Design the lower frame plate of a small quadcopter. It ties four arms together and shares 52 A at 11.1 V among four speed controllers. Datum: plate centre, x left, y rearward.

- Arm posts take M2.5 screws from below at (±31.1, ±46.7) and (±46.7, ±31.1). A hard landing pulls one arm's two screws outward with 500 N.
- A 43 mm wide battery lies on top along y, between posts 50 mm apart, under a strap 15 x 1.5 mm at y = 0.
- A 70 x 48 mm board is tied below, centred at y = -80. A camera bracket reaches y = 84 below the rear.
- Two modules, about 22 x 40 mm, stick on near x = ±54.
- A screwdriver must pass upward at (39.5, -12), with a 5 mm screw head.
- Leads: 14 AWG feed from the right, 18 AWG to each arm, 22 AWG to a regulator through a 5 A fuse on the plate.

Dry use. Ten a year.

The plate has to carry both current and arm loads, so it is a 1.6 mm FR4 circuit board with 3 oz copper on each side, plus above and minus below. That replaces a branching harness.

- Each of an arm's two screws takes 250 N. On a 2.5 mm screw in 1.6 mm board that is 62 MPa of bearing pressure, which glass epoxy stands.
- The lobes reach x = ±57 to give the modules a rim to stick to. Tabs 56 mm wide run out to y = ±90.5, over the hung board and the camera.
- Strap slots 2.4 mm wide lie at x = ±22.5, at the battery's sides.
- The side window, 11 x 33 mm, lets the screwdriver and screw through.
- Solder holes of 2.8, 1.8 and 1.2 mm suit the three wire sizes. All lie beyond x = ±25, so the sliding battery can't scrape a joint.
- Routed corners have a radius of 2 mm, and the ends of the 2.4 mm slots 1.2 mm.
- The model is the bare board; the copper is ordered by its artwork, to set clearances. Copper that ran up to a 2.9 mm screw hole would touch the steel shank above and the 5 mm head below, and the screw would short the battery. So both layers keep out of a 7 mm circle round each screw hole, which leaves 0.8 mm bare beside a head that sits 0.2 mm off centre, and stay 1 mm back from every routed edge. The other pole's copper keeps 1 mm clear of each solder joint. The regulator's plus hole has an island of its own, fed only through the fuse.

The model, in CadQuery:

```python
"""Lower plate."""

import math
import cadquery as cq

SIDES = (1, -1)
ARM_ANGLES = [45, 135, 225, 315]  # in degrees from +x
OUTER_SCREW = (55, 11)
M2_5_CLEAR = 2.9
PLATE_T = 1.6
TAB_END, TAB_HALF, TAB_ROOT, TAB_CHAMFER = 90.5, 28, 61, 5
LOBE_X, LOBE_HALF = 57, 32
TAB_SLOT_X, TAB_SLOT_Y, TAB_SLOT_L, TAB_SLOT_W = 17, 70, 29, 4
END_WINDOW_Y, END_WINDOW = 45.5, (38, 12)
SIDE_WINDOW_X, SIDE_WINDOW = 42, (11, 33)
POST_WINDOW_R, POST_WINDOW = 52, (11, 10)
MIDDLE_SLOTS, MIDDLE_SLOT_W = [(-22.5, 18), (0, 18), (22.5, 18)], 2.4  # x, length: the outer two take the battery's strap
ROUTED_CORNER = 2
ESC_PAD_AT = [(31, 27.5), (37, 21.5)]
FEED_PAD_X = -32
FEED_PAD_Y = 11
TAP_PAD_X = (-53, -47)
TAP_PAD_Y = 20.5
FEED_HOLE, ESC_HOLE, TAP_HOLE = 2.8, 1.8, 1.2  # for wires of 14, 18 and 22 AWG


def turned(point, angle):
    """A point turned about the upright axis."""
    c, s = math.cos(math.radians(angle)), math.sin(math.radians(angle))
    return (point[0] * c - point[1] * s, point[0] * s + point[1] * c, *point[2:])


def pair(point):
    """A point and its mirror image across the x axis."""
    return [(point[0], side * point[1]) for side in SIDES]


POST_SCREWS = [turned(p, a) for a in ARM_ANGLES for p in pair(OUTER_SCREW)]
FEED_PADS, TAP_PADS = pair((FEED_PAD_X, FEED_PAD_Y)), [(x, TAP_PAD_Y) for x in TAP_PAD_X]  # plus, then minus
ESC_PADS = [[(sx * x, sy * y) for x, y in ESC_PAD_AT[::sx * sy]] for sx, sy in ((1, 1), (-1, 1), (-1, -1), (1, -1))]


def routed_plate():
    """Outline and routed openings, without the drilled holes."""
    quarter = [(LOBE_X, LOBE_HALF), (TAB_HALF, TAB_ROOT), (TAB_HALF, TAB_END - TAB_CHAMFER), (TAB_HALF - TAB_CHAMFER, TAB_END)]
    half = quarter + [(-x, y) for x, y in reversed(quarter)]
    outline = half + [(-x, -y) for x, y in half]
    windows = (
        cq.Workplane("XY")
        .pushPoints(pair((0, END_WINDOW_Y))).rect(*END_WINDOW).extrude(PLATE_T)
        .pushPoints([(side * SIDE_WINDOW_X, 0) for side in SIDES]).rect(*SIDE_WINDOW).extrude(PLATE_T)
        .polarArray(POST_WINDOW_R, 45, 360, 4).rect(*POST_WINDOW).extrude(PLATE_T)
        .edges("|Z").fillet(ROUTED_CORNER)
    )
    body = (
        cq.Workplane("XY")
        .polyline(outline).close().extrude(PLATE_T)
        .edges("|Z").fillet(ROUTED_CORNER)
        .cut(windows)
        .rarray(2 * TAB_SLOT_X, 2 * TAB_SLOT_Y, 2, 2).slot2D(TAB_SLOT_L, TAB_SLOT_W, 90).cutBlind(PLATE_T)
    )
    for x, length in MIDDLE_SLOTS:
        body = body.pushPoints([(x, 0)]).slot2D(length, MIDDLE_SLOT_W, 90).cutBlind(PLATE_T)
    return body


# Copper artwork: both layers keep out of a 7 mm circle round each screw hole and 1 mm back from every routed edge;
# the other pole keeps 1 mm clear of each solder joint, and the regulator's plus hole has its own island behind the fuse
plate = routed_plate()
for places, d in ((POST_SCREWS, M2_5_CLEAR), (FEED_PADS, FEED_HOLE), (sum(ESC_PADS, []), ESC_HOLE), (TAP_PADS, TAP_HOLE)):
    plate = plate.pushPoints(places).circle(d / 2).cutBlind(PLATE_T)

result = plate
```
